This part carries a servo motor on its machine and holds the front bearing. Distances run rearward from the mounting face.

- Machine: 60 mm square flange, four M5 screws on a 70 mm circle with 8.5 mm heads behind the flange, 50 h7 register reaching to -3.
- Shaft seal 15 × 30 × 5, from -3 to 2.
- Wave washer 28 × 34.4, 1.5 high when fitted, pressing on the bearing's outer ring.
- Bearing 6202 (35 × 11), from 4.5 to 15.5; its outer ring must slide.
- Stator frame: seats at 18, with a 53 H6 bore 4 mm deep. The winding needs 50 mm diameter free from 16 rearward, and the frame's full bore from 20.5.
- Four M3 screws at (±25.6, ±15.6) come from behind and end at 10.

The bearing brings 355 N radially and the washer 55 N forward. Motor torque peaks at 1.9 Nm. The case runs at up to 80 °C. We need 20,000 a year.

The register, bearing seat and frame spigot must share one axis, while the rest only has to be stiff and light. At 20,000 a year I die-cast it in A380 and machine the fits.

The flange is 7 mm thick. Behind it the body is cross-shaped, so the M5 heads have room in the corners. The bearing seat is bored to 35.012 mm, which lets the ring slide. A rib with a 26 mm bore separates the seal from the wave washer, whose seat lies at 3 mm.

Four arc pockets surround the bearing seat. They leave a wall of about 3 mm round it, and ribs on the two main axes tie it to the body. Without them the casting would be a thick lump there. The arms that hold no tie screw are cored for the same reason.

The frame spigot is 52.99 mm across and 2 mm long, hollowed to 50.6 mm for the winding. The M3 threads are 9 mm deep, so the screws engage over 8 mm.

CAD program (FreeCAD, mm):

```python
"""Front bracket."""

import math
import FreeCAD as App
import Part
from FreeCAD import Vector

FLANGE, FLANGE_T, FLANGE_R = 60, 7, 3
HALF = FLANGE / 2
MOUNT_PCD, MOUNT_D = 70, 5.8  # PCD 70 servo flange, for M5 screws
PILOT_D, PILOT_H, PILOT_EDGE = 49.99, 3, 1  # 50 h7
FRAME_AT = 18
FLAT_W, CROWN = 25, 0.6  # each face is flat in the middle and falls away to its edges
TOP_TIP, SIDE_TIP, NOTCH = 17.5, 19.4, (21, 20.6)  # half widths of the arms, and the corner between them
NOTCH_R, TIP_R = 4, 1.5
LEAD_IN, STOCK, CAST_R = 0.5, 0.5, 0.8
SPIGOT_L = 2
SPIGOT_PLAY = 0.01
TIE_X = 25.6
TIE_Y = 15.6
TIES = [(sx * TIE_X, sy * TIE_Y) for sx, sy in ((1, 1), (-1, 1), (-1, -1), (1, -1))]
TAP_DRILL = {2: 1.6, 2.5: 2.05, 3: 2.5}
DRILL_PAST, DRILL_POINT = 1.5, 140
OIL_SEAL, SEAL_AT, SEAL_EDGE = (15, 30, 5), -PILOT_H, 0.3
FRONT_BEARING, FRONT_BEARING_AT = (15, 35, 11), 4.5  # 6202, floating
SEAT_PLAY = 0.012
WAVE_GAP = 1.5
RIB_D = 26  # between seal and wave washer
FRONT_SPIGOT_D, FRONT_SPIGOT_ID = 53, 50.6
POCKET_R, POCKET_W, POCKET_FLOOR_AT, POCKET_ARC, POCKETS = 22.7, 4.6, 2.5, 72, 4
EAR_CORE, EAR_CORE_D, EAR_CORE_AT = (14.6, 26), 3.8, 4.5  # the arms that hold no tie screw are cored
TIE_TAP, TIE_CORE_DEPTH = 9, 11

ORIGIN, Z = Vector(0, 0, 0), Vector(0, 0, 1)
MOUNTS = [(MOUNT_PCD / 2 * math.cos(math.radians(a)), MOUNT_PCD / 2 * math.sin(math.radians(a))) for a in (45, 135, 225, 315)]


def half_section(*points):
    """A face to revolve about Z, from (diameter, z) corners."""
    corners = [Vector(d / 2, 0, z) for d, z in points]
    return Part.Face(Part.makePolygon(corners + corners[:1]))


def revolve(face):
    return face.revolve(ORIGIN, Z, 360)


def rounded(corners):
    """A closed wire from (point, radius) corners."""
    spans = []
    for i, (p, r) in enumerate(corners):
        before = (corners[i - 1][0] - p).normalize()
        after = (corners[(i + 1) % len(corners)][0] - p).normalize()
        if r:
            half = before.getAngle(after) / 2
            trim = r / math.tan(half)
            middle = p + (before + after).normalize() * (r / math.sin(half) - r)
            spans.append((p + before * trim, middle, p + after * trim))
        else:
            spans.append((p, None, p))
    edges = []
    for i, (start, middle, end) in enumerate(spans):
        if middle is not None:
            edges.append(Part.Arc(start, middle, end).toShape())
        edges.append(Part.LineSegment(end, spans[(i + 1) % len(spans)][0]).toShape())
    return Part.Wire(edges)


def inset(corners, amount):
    """Counterclockwise (point, radius) corners, moved in with their sides."""
    moved = []
    for i, (p, r) in enumerate(corners):
        n1 = Z.cross((p - corners[i - 1][0]).normalize())
        n2 = Z.cross((corners[(i + 1) % len(corners)][0] - p).normalize())
        if r:
            r += -amount if n1.cross(n2).z > 0 else amount
        moved.append((p + (n1 + n2) * (amount / (1 + n1.dot(n2))), r))
    return moved


def drafted(corners, length, angle):
    """A prism along Z, its walls leaning in by the draft angle."""
    far = inset(corners, abs(length) * math.tan(math.radians(angle)))
    far = [(p + Vector(0, 0, length), r) for p, r in far]
    return Part.makeLoft([rounded(corners), rounded(far)], True, True)


def outline(z):
    """The body's section: a square whose corners are relieved for the mounting screws."""
    quarter = [
        (HALF, FLAT_W / 2, 0), (HALF - CROWN, SIDE_TIP, TIP_R), (*NOTCH, NOTCH_R),
        (TOP_TIP, HALF - CROWN, TIP_R), (FLAT_W / 2, HALF, 0)]
    lower = quarter + [(-x, y, r) for x, y, r in reversed(quarter)]
    return [(Vector(x, y, z), r) for x, y, r in lower + [(-x, -y, r) for x, y, r in lower]]


def point_of(d):
    return d / 2 / math.tan(math.radians(DRILL_POINT / 2))


def tapped_hole(size, depth):
    """A blind thread below z = 0, with the tap drill's run-on and point."""
    core, end = TAP_DRILL[size], -depth - DRILL_PAST
    return revolve(half_section((0, 0), (size, 0), (size, -depth), (core, -depth), (core, end), (0, end - point_of(core))))


def cored_hole(mouth, d, depth, angle):
    """A hole that a die's pin forms, from z = mouth forward, toward lower z."""
    return revolve(half_section((0, mouth), (d, mouth), (d - 2 * depth * math.tan(math.radians(angle)), mouth - depth), (0, mouth - depth)))


def bearing_pocket(top):
    """A drafted arc slot with a rounded floor, centred on +x."""
    w = POCKET_W / 2
    floor_w = w - (top - POCKET_FLOOR_AT) * math.tan(math.radians(2.5))
    centre = Vector(POCKET_R, 0, 0)
    outer = [(Vector(POCKET_R + floor_w, 0, POCKET_FLOOR_AT), CAST_R), (Vector(POCKET_R + w, 0, top), 0)]
    inner = [(Vector(POCKET_R - w, 0, top), 0), (Vector(POCKET_R - floor_w, 0, POCKET_FLOOR_AT), CAST_R)]
    middle = [(Vector(POCKET_R, 0, top), 0), (Vector(POCKET_R, 0, POCKET_FLOOR_AT), 0)]
    section = Part.Face(rounded(inner + outer))
    half = Part.Face(rounded(middle + outer))
    slot = section.revolve(ORIGIN, Z, POCKET_ARC).rotated(ORIGIN, Z, -POCKET_ARC / 2)
    ends = [half.revolve(centre, Vector(0, 0, side), 180).rotated(ORIGIN, Z, side * POCKET_ARC / 2) for side in (1, -1)]
    return slot.multiFuse(ends).removeSplitter()


def bracket_casting():
    seal_stop, boss_end = SEAL_AT + OIL_SEAL[2], FRONT_BEARING_AT + FRONT_BEARING[2]
    wave_seat, spigot_end = FRONT_BEARING_AT - WAVE_GAP, FRAME_AT + SPIGOT_L
    square = [(Vector(sx * HALF, sy * HALF, FLANGE_T), FLANGE_R) for sx, sy in ((1, 1), (-1, 1), (-1, -1), (1, -1))]
    flange = drafted(square, -(FLANGE_T + STOCK), 1.5)
    body = drafted(outline(FLANGE_T), FRAME_AT - FLANGE_T + STOCK, 1.2)
    # Pilot and spigot
    pilot = revolve(half_section((0, 0), (PILOT_D + 1.2, 0), (PILOT_D + 0.8, -PILOT_H), (0, -PILOT_H)))
    spigot = revolve(half_section((0, FRAME_AT), (FRONT_SPIGOT_D + 1.2, FRAME_AT), (FRONT_SPIGOT_D + 0.8, spigot_end), (0, spigot_end)))
    casting = flange.multiFuse([body, pilot, spigot]).removeSplitter()
    # Cored bores for seal and bearing
    casting = casting.cut(revolve(half_section(
        (0, -PILOT_H), (OIL_SEAL[1] - 0.7, -PILOT_H), (OIL_SEAL[1] - 1.3, seal_stop - STOCK), (RIB_D - 0.8, seal_stop - STOCK),
        (RIB_D - 1, wave_seat + STOCK), (FRONT_BEARING[1] - 1.6, wave_seat + STOCK), (FRONT_BEARING[1] - 0.6, boss_end),
        (FRONT_SPIGOT_ID, boss_end), (FRONT_SPIGOT_ID + 0.4, spigot_end), (0, spigot_end))))
    # Pockets between the bearing's ribs
    pocket = bearing_pocket(boss_end)
    casting = casting.cut([pocket.rotated(ORIGIN, Z, 45 + i * 360 / POCKETS) for i in range(POCKETS)])
    # Cored holes for the mounting screws, in the ears, and for the tie screws
    mount_core = cored_hole(FLANGE_T, MOUNT_D - 0.6, FLANGE_T + STOCK, -1.5)
    ear_core = cored_hole(FRAME_AT + STOCK, EAR_CORE_D, FRAME_AT + STOCK - EAR_CORE_AT, 2)
    tie_core = cored_hole(FRAME_AT + STOCK, TAP_DRILL[3] + 0.2, TIE_CORE_DEPTH + STOCK, 1)
    cores = [mount_core.translated(Vector(x, y, 0)) for x, y in MOUNTS]
    cores += [ear_core.translated(Vector(sx * EAR_CORE[0], sy * EAR_CORE[1], 0)) for sx in (-1, 1) for sy in (-1, 1)]
    cores += [tie_core.translated(Vector(x, y, 0)) for x, y in TIES]
    return casting.cut(cores)


seal_stop, boss_end = SEAL_AT + OIL_SEAL[2], FRONT_BEARING_AT + FRONT_BEARING[2]
wave_seat, spigot_end = FRONT_BEARING_AT - WAVE_GAP, FRAME_AT + SPIGOT_L
spigot, seat, clear = FRONT_SPIGOT_D - SPIGOT_PLAY, FRONT_BEARING[1] + SEAT_PLAY, 2 * FLANGE
part = bracket_casting()
# Mounting face and pilot
part = part.cut(revolve(half_section(
    (clear, 0), (PILOT_D, 0), (PILOT_D, PILOT_EDGE - PILOT_H), (PILOT_D - 2 * PILOT_EDGE, -PILOT_H), (clear, -PILOT_H))))
# Seat and spigot for the frame
part = part.cut(revolve(half_section(
    (clear, FRAME_AT), (spigot, FRAME_AT), (spigot, spigot_end - LEAD_IN), (spigot - 2 * LEAD_IN, spigot_end), (clear, spigot_end))))
# Seal bore, rib and bearing seat
part = part.cut(revolve(half_section(
    (0, -PILOT_H), (OIL_SEAL[1] + 2 * SEAL_EDGE, -PILOT_H), (OIL_SEAL[1], SEAL_EDGE - PILOT_H), (OIL_SEAL[1], seal_stop), (RIB_D, seal_stop),
    (RIB_D, wave_seat), (seat, wave_seat), (seat, boss_end - LEAD_IN), (seat + 2 * LEAD_IN, boss_end), (0, boss_end))))
part = part.cut([Part.makeCylinder(MOUNT_D / 2, FLANGE_T, Vector(x, y, 0)) for x, y in MOUNTS])
tie_hole = tapped_hole(3, TIE_TAP)
part = part.cut([tie_hole.translated(Vector(x, y, FRAME_AT)) for x, y in TIES])

result = part.removeSplitter()
Part.show(result)
```
